- Role: close the underside of a hollow mist head and seat it on its pipe. The head is pulled off by hand for cleaning.
- Datum: lower edge of the head's hub, on the pipe's axis.
- Hub: ABS, 100 mm outside, 95 mm inside at its open lower edge. The two stay together permanently.
- Pipe: 72 mm outside, 68 mm bore, ending at z = 5.
- Round the pipe is foam tape, 2 mm thick and 12 wide, from z = −8 to 4. It seals and grips when squeezed to 65%.
- Load: the head weighs under 0.5 kg.
- Wet fog inside, at almost no pressure; condensate should find its way back into the pipe.
- Required: 1,000 a year.

The piece is a ring with two jobs: a sleeve for the pipe and a plug for the hub.

The sleeve's bore follows from the tape: 72 + 2 × 0.65 × 2 = 74.6 mm. Its mouth widens to 76.6 mm, so the tape is squeezed gradually and not pushed back. At the top, a lip rests on the pipe's end and carries the head's weight. The lip's bore is 68 mm, like the pipe's, and leaves no step for the fog.

Outside, a 94.8 mm plug enters the hub by 3 mm and is cemented. A flange of 103 mm covers the joint.

Between sleeve and plug the floor dips, which keeps the walls between 2 and about 5 mm, thickest where the flange meets the plug, instead of filling the ring solid. The price is a gutter that holds about 20 ml of condensate before the rest runs over the lip into the pipe, so the head should be kept upright when it is taken off.

ABS cements well to the ABS hub, and the ring moulds with a plain two-part tool.

The part in build123d (millimetres):

```python
"""Hub floor. Closes the hub from below and is pushed onto the pipe's taped end."""

from build123d import *

THIN_WALL = 2.5
PIPE_D, PIPE_WALL, PIPE_L, PIPE_Z = 72, 2, 470, 734
HUB_D = 100
HUB_Z = 1199
TAPE_T = 2
TAPE_SETBACK = 1
SQUEEZED = 0.65  # of a foam seal's free thickness
TAPE_SEAT_R = PIPE_D / 2 + SQUEEZED * TAPE_T


def turned(points, arc=360, start=0):
    """A body of revolution about Z from (radius, height) corners; a third number rounds that corner."""
    with BuildPart() as body:
        with BuildSketch(Plane.XZ.rotated((0, 0, start))) as outline:
            with BuildLine():
                Polyline([p[:2] for p in points], close=True)
            make_face()
            for p in points:
                if len(p) == 3:
                    fillet(outline.vertices().sort_by_distance(p[:2])[0], p[2])
        revolve(axis=Axis.Z, revolution_arc=arc)
    return body.part


r, bore, end = HUB_D / 2, PIPE_D / 2, PIPE_Z + PIPE_L - HUB_Z
with BuildPart() as floor:
    add(turned([(bore + TAPE_T + 0.3, -8), (bore + 6, -8), (r + 1.5, -3.5), (r + 1.6, 0), (r - THIN_WALL - 0.1, 0), (r - THIN_WALL - 0.2, 3),
                (r - 4.6, 3), (r - 4.8, -2, 1), (bore + 5, -4.5), (TAPE_SEAT_R + 2.2, -4.5, 1), (TAPE_SEAT_R + 2, end + 2),
                (bore - PIPE_WALL, end + 2), (bore - PIPE_WALL, end), (TAPE_SEAT_R, end, TAPE_SETBACK), (TAPE_SEAT_R + 0.15, -7)]))

result = floor.part
```
